Ten hollow pivots a year are wanted for a tilting camera ball, which weighs 0.7 kg and hangs half on this side. The camera's lead runs through the pivot, and its plug, 7 x 4 mm, has to pass when the camera is exchanged; a protective sleeve takes 0.5 mm all round inside. Counted outward from the ball's flat side, there is a 2 mm spacer ring, then a ball bearing of 15 mm bore and 5 mm width, whose inner ring has to be clamped. Inward, the ball's wall is 7 mm thick and behind it lies an M15 x 1 nut, 3 mm thick, held against turning. A yoke cover leaves about 14 mm free beyond the bearing. The pivot is tightened from outside, and drips may reach it.

The plug decides the size. Across its corners it measures 8.1 mm; with the sleeve inside, an 11 mm bore leaves 10 mm, so it passes without being taken off the lead.

The pivot is turned from stainless 303, which doesn't rust and gives the thin wall enough strength. It is 20.4 mm long. The inner end carries the M15 × 1 thread for the nut; the fine pitch keeps metal between thread and bore. A relief 13.4 mm in diameter ends the thread inside the ball's wall and leaves 1.2 mm all round, which is plenty for half the ball's weight, 3.4 N. The 15 mm seat follows, and a 17.6 mm collar clamps the bearing's inner ring against the spacer and the ball.

For tightening, a driver slot, 1.6 mm wide and 1.2 mm deep, is milled across the outer end. A common screwdriver of that thickness is at most 10 mm wide and drops into the bore, so a strip of 1.5 mm steel, 17 mm wide, serves as the driver; the sleeve goes in afterwards.

CAD program (build123d, mm):

```python
"""Cable trunnion, the hollow pivot. The camera's lead passes with its plug on.

z runs outward from the ball's centre; the ball's flat side is at z = 58.
"""

from build123d import *

CUT = Mode.SUBTRACT
BALL_X = 58
CHEEK_X = (59, 65)


def on(parents, places):
    return [parent * place for parent in parents for place in places]


def lift(places, height):
    return on(places, [Pos(0, 0, height)])


HERE = [Location()]


def block(x0, x1, y0, y1, z0, z1, mode=Mode.ADD, at=HERE):
    with Locations(*on(at, [Pos((x0 + x1) / 2, (y0 + y1) / 2, (z0 + z1) / 2)])):
        Box(abs(x1 - x0), abs(y1 - y0), abs(z1 - z0), mode=mode)


def rod(diameter, z0, z1, at=HERE, mode=Mode.ADD):
    with Locations(*lift(at, (z0 + z1) / 2)):
        Cylinder(diameter / 2, abs(z1 - z0), mode=mode)


def bore(diameter, z0, z1, at=HERE):
    rod(diameter, z0, z1, at, CUT)


def relief(diameter, z0, z1):
    bore(diameter + 4, z0, z1)
    rod(diameter, z0, z1)


def contour(points):
    """A face inside these corners; a corner with a third item is the middle of an arc."""
    with BuildSketch() as outline:
        with BuildLine():
            for a, b, c in zip(points, points[1:] + points[:1], points[2:] + points[:2]):
                if len(b) == 3:
                    ThreePointArc(a, b[:2], c)
                elif len(a) == 2:
                    Line(a, b)
        make_face()
    return outline.sketch


def turned(profile, mode=Mode.ADD):
    """Revolves corners (radius, z) about z."""
    revolve(Plane.XZ * contour(profile), Axis.Z, mode=mode)


TRUNNION_WAY = 11
TRUNNION_SLOT = (1.6, 1.2)
CABLE_AT, TRUNNION_NUT = BALL_X - 11, (18, BALL_X - 7)
CABLE_TRUNNION = [(6.8, CABLE_AT), (7.5, CABLE_AT + 0.7), (7.5, CHEEK_X[1]), (8.8, CHEEK_X[1])]
CABLE_RELIEF = (13.4, TRUNNION_NUT[1] + 1.5, TRUNNION_NUT[1] + 3.5)
CABLE_END = CHEEK_X[1] + 2.4

with BuildPart() as part:
    turned([(0, CABLE_AT), *CABLE_TRUNNION, (CABLE_TRUNNION[-1][0], CABLE_END), (0, CABLE_END)])
    relief(*CABLE_RELIEF)
    bore(TRUNNION_WAY, CABLE_AT, CABLE_END)
    block(-TRUNNION_SLOT[0] / 2, TRUNNION_SLOT[0] / 2, -10, 10, CABLE_END - TRUNNION_SLOT[1], CABLE_END, CUT)  # driver slot

result = part.part
```
